Above the four arms of a racing quadcopter lies a plate that clamps them and forms the floor for 0.45 kg of fitted equipment. With its centre as origin and the nose toward -y, M3 screws from below pass at (±15.25, ±15.25), (±15, -30) and (±10, 30). Four more end here, at (±20.3, -36.1) and (±20.2, 34.0), and must be driven from below with nothing held above. Boards may also use M2 screws at (±10, ±10). A cable loom passes through the centre and needs an 8 mm hole. Two upright camera cheeks, 2 mm thick, stand at x = ±10.5 on tabs 8 mm long centred on y = -32. A 15 mm strap passes beneath near y = -1. A knock at an arm's end lifts 50 N at (78, -98), shared with a like plate 8 mm below, centre to centre. Yearly need: 500.

Everything meets at this plate, so hole positions rule its shape. It is routed from 2 mm phenolic laminate. The knock's moment of 50 x 98 = 4900 N mm becomes 613 N in each plate. At the waist, 27.2 mm less the 8 mm loom hole leaves 19.2 mm, so the stress is 613 / (19.2 x 2) = 16 MPa. Twist and local bending come on top: I estimate that the plate gives from about 59 N, a thin margin still to be tested.

The four screws that end here get 4.2 mm holes for press-in broaching nuts, whose teeth cut into the laminate. Such nuts need 4.4 mm to the edge; the outline leaves at least 4.55 mm.

The other M3 holes are 3.1 mm, with lead-ins underneath, because the plate drops over standing screws. The cheek slots are 2.3 x 8.1 mm, which leaves a little play for sheet thickness, and their corners are drilled out so that square tabs seat. Chevron windows save weight.

CAD program (CadQuery, mm):

```python
"""Middle plate."""

import math
import cadquery as cq

PLATE_T = 2
FRONT_MOTOR, FRONT_SWEEP, FRONT_CLAMP_REACH = (65, -84), -47, 65.5  # takes propellers up to 127, whose tips pass 3 apart; 5.1-inch ones do not fit
REAR_MOTOR, REAR_SWEEP, REAR_CLAMP_REACH = (76.5, 78), 38, 71.5  # leaves the press nut its 4.4 to the plate's edge
FRONT_POST = (15, -30)
REAR_POST = (10, 30)
STACK_PITCH = 30.5  # standard flight controller pattern, M3
MINI_PITCH = 20  # standard mini stack pattern, M2
FRONT_STACK = (STACK_PITCH / 2, -STACK_PITCH / 2)
REAR_STACK = (STACK_PITCH / 2, STACK_PITCH / 2)
M3_FIT = 3.1  # where the screws also locate the arms
M2_CLEAR = 2.2
LEAD_IN = 0.3
RELIEF_D, RELIEF_INSET = 1.2, 0.35  # drilled corners of tabs and slots
PLATE_CHAMFER = 0.3
PRESS_NUT_HOLE = 4.2
REAR_CROTCH_Y = 31
STRAP_WAIST_X = 13.6  # a 15 mm battery strap passes between the plates here
REAR_FORK = [(2.4, REAR_CROTCH_Y, 3.5), (6, 35, 4), (13.5, 36, 6)]
PLATE_FLANK = [(23.3, -46.8, 0.8), (25.8, -33.7, 2), (19, -20, 5), (20.2, -13.5, 4), (16.8, -10.6, 3),
               (STRAP_WAIST_X, -10, 2), (STRAP_WAIST_X, 8.2, 2), (19.4, 10, 2), (19.6, 18.5, 8), (25.4, 29.8, 2), (23.3, 43.6, 0.8), *REAR_FORK[::-1]]
MIDDLE_NOSE = [(0, -26.5, 3.7), (9, -43.2, 1), (12.4, -41.5, 1), (13.2, -38.4, 1.1)]
CHEVRON = [(0, -15.2, 1.5), (8.2, -24, 0.9), (0, -8.6, 1.5)]
LOOM_HOLE_D = 8
CAMERA_W = 19  # standard micro camera
CHEEK_T = 2
SHEET_PLAY = 0.3  # half on each side of a tab, for the sheet's thickness and the camera's width
TAB_PLAY = 0.1  # along a tab
SLOT_W = CHEEK_T + SHEET_PLAY
SLOT_X = (CAMERA_W + CHEEK_T) / 2
FOOT_TAB_Y, FOOT_TAB_L = -32, 8


def step(point, angle, distance):
    return (point[0] + distance * math.cos(math.radians(angle)), point[1] + distance * math.sin(math.radians(angle)))


def both_sides(*points):
    return [(side * x, y) for x, y in points for side in (1, -1)]


def symmetric(half):
    """The corners of a whole outline from those of its right half."""
    return half + [(-x, y, r) for x, y, r in reversed(half) if x]


def outline(corners):
    """A wire of straight lines from corner to corner, each corner rounded by its own radius."""
    bends = []
    for before, (x, y, r), after in zip(corners[-1:] + corners[:-1], corners, corners[1:] + corners[:1]):
        at = cq.Vector(x, y)
        a = (cq.Vector(before[0], before[1]) - at).normalized()
        b = (cq.Vector(after[0], after[1]) - at).normalized()
        half = math.acos(a.dot(b)) / 2
        bends.append((at + a * (r / math.tan(half)), at + (a + b).normalized() * (r / math.sin(half) - r), at + b * (r / math.tan(half))))
    last = bends[-1][2]
    path = cq.Workplane("XY").moveTo(last.x, last.y)
    for start, middle, end in bends:
        path = path.lineTo(start.x, start.y).threePointArc((middle.x, middle.y), (end.x, end.y))
    return path.close()


FRONT_CLAMP = step(FRONT_MOTOR, FRONT_SWEEP, -FRONT_CLAMP_REACH)
REAR_CLAMP = step(REAR_MOTOR, REAR_SWEEP, -REAR_CLAMP_REACH)
CLAMPS = both_sides(FRONT_CLAMP, REAR_CLAMP)
POSTS = both_sides(FRONT_POST, REAR_POST)
STACK = both_sides(FRONT_STACK, REAR_STACK)
MINI_STACK = both_sides((MINI_PITCH / 2, -MINI_PITCH / 2), (MINI_PITCH / 2, MINI_PITCH / 2))
FIT_MOUTH_D = M3_FIT + 2 * LEAD_IN
MIDDLE_CORNERS = symmetric(MIDDLE_NOSE + PLATE_FLANK)
CHEVRONS = [symmetric([(x, end * y, r) for x, y, r in CHEVRON]) for end in (1, -1)]
UNDERSIDE = cq.Plane(origin=(0, 0, 0), xDir=(-1, 0, 0), normal=(0, 0, -1))  # holes go upward from here; y stays y


def slot_reliefs(y, tab_length):
    """Where the corners of both cheeks' slots are drilled."""
    dx, dy = SLOT_W / 2 - RELIEF_INSET, (tab_length + TAB_PLAY) / 2 - RELIEF_INSET
    return both_sides(*[(SLOT_X + i * dx, y + j * dy) for i in (-1, 1) for j in (-1, 1)])


part = outline(MIDDLE_CORNERS).extrude(PLATE_T).faces(">Z").edges().chamfer(PLATE_CHAMFER)
for chevron in CHEVRONS:
    part = part.cut(outline(chevron).extrude(PLATE_T))
slots = (
    cq.Workplane("XY")
    .pushPoints(both_sides((SLOT_X, FOOT_TAB_Y)))
    .rect(SLOT_W, FOOT_TAB_L + TAB_PLAY)
    .extrude(PLATE_T)
)
part = (
    part.cut(slots)
    .copyWorkplane(cq.Workplane(UNDERSIDE))
    .pushPoints([(0, 0)])
    .hole(LOOM_HOLE_D)
    .pushPoints(POSTS + STACK)
    .cskHole(M3_FIT, FIT_MOUTH_D, 90)
)
for places, d in ((CLAMPS, PRESS_NUT_HOLE), (MINI_STACK, M2_CLEAR), (slot_reliefs(FOOT_TAB_Y, FOOT_TAB_L), RELIEF_D)):
    part = part.pushPoints(places).hole(d)

result = part
```
